This part closes the end of a hydraulic cylinder and passes its thrust on. The barrel is 180 mm outside, with a bore of 150 that is relieved to 152 over the last 20 mm; its end is bevelled 13 mm deep for a weld through the wall.

Behind, two fork ears are welded on, each 30 mm thick and 106 wide, with inner faces 80 mm apart. Their pin axis is 76 mm behind the barrel's end, and they need 58 mm from the axis to their foot.

In front, the piston, flat-faced and 149.4 mm across, must come to rest 12 mm inside the barrel's end. Oil then enters through a 60 mm recess in the middle of the piston's face and has to start it moving. Pressure is 200 bar, thrust 353 kN. Two per tool, 400 a year.

The lengths follow from the two stops: 12 mm of spigot inside the barrel, where the piston lands, and 18 mm behind it, up to the ears. The disc is 180 mm across like the barrel, which just holds the ears' corners, 88 mm from the centre.

If the piston landed on a full flat, oil would push only on the 60 mm recess, with 57 kN. A dish 100 mm across and 3 deep gives it 157 kN at once, and leaves a ring for the piston to rest on.

Between the ears 27 mm of steel remains. Half the thrust, with its centre 23 mm inside the ear's middle, bends it to about 220 MPa at most, fine for S355, which also welds well.

It is turned from a sawn slug. The 151.8 mm spigot centres it and backs the weld's root, and a 13 mm bevel matches the barrel's.

The part in build123d (millimetres):

```python
"""Barrel base."""

from math import acos, sin, tan
from build123d import *

LEAD_IN = 1
PILOT_PLAY = 0.2
BARREL_D = 180
BASE_T = 18
BASE_SPIGOT = 12
BASE_DISH_D = 100
BASE_DISH = 3
BASE_SEAT_D = 152
BASE_WELD = (5, 13)


def path(corners, closed=True):
    """The lines and arcs through corners (x, y) or (x, y, radius)."""
    points, runs = [Vector(c[0], c[1]) for c in corners], []
    for k, (corner, p) in enumerate(zip(corners, points)):
        if len(corner) < 3:
            runs.append([p])
            continue
        back, ahead = (points[k - 1] - p).normalized(), (points[(k + 1) % len(points)] - p).normalized()
        half = acos(back.dot(ahead)) / 2
        reach = corner[2] / tan(half)
        runs.append([p + back * reach, p + (back + ahead).normalized() * corner[2] * (1 / sin(half) - 1), p + ahead * reach])
    edges = []
    for run, following in zip(runs, runs[1:] + [runs[0] if closed else None]):
        if len(run) == 3:
            edges.append(Edge.make_three_point_arc(*run))
        if following and (following[0] - run[-1]).length > 1e-6:
            edges.append(Edge.make_line(run[-1], following[0]))
    return edges


def outline(corners):
    """The face inside the corners, looking up."""
    face = Face(Wire(path(corners)))
    return face if face.normal_at().Z > 0 else -face


def turned(profile):
    """The half section of a turned piece, from its corners (diameter, z) or (diameter, z, radius)."""
    return Plane.XZ * outline([(d / 2, *rest) for d, *rest in profile])


def sleeve(outside, inside):
    with BuildPart() as body:
        revolve(turned(outside + inside[::-1]), Axis.Z)
    return body.part


BASE_SPIGOT_D = BASE_SEAT_D - PILOT_PLAY
BASE = ([(BASE_SPIGOT_D - 2 * LEAD_IN, -BASE_SPIGOT), (BASE_SPIGOT_D, LEAD_IN - BASE_SPIGOT), (BASE_SPIGOT_D, 0), (BARREL_D - 2 * BASE_WELD[1], 0), (BARREL_D, BASE_WELD[0]), (BARREL_D, BASE_T - 2), (BARREL_D - 4, BASE_T)],
        [(BASE_DISH_D, -BASE_SPIGOT), (BASE_DISH_D, BASE_DISH - BASE_SPIGOT), (0, BASE_DISH - BASE_SPIGOT), (0, BASE_T)])

result = sleeve(*BASE)
```
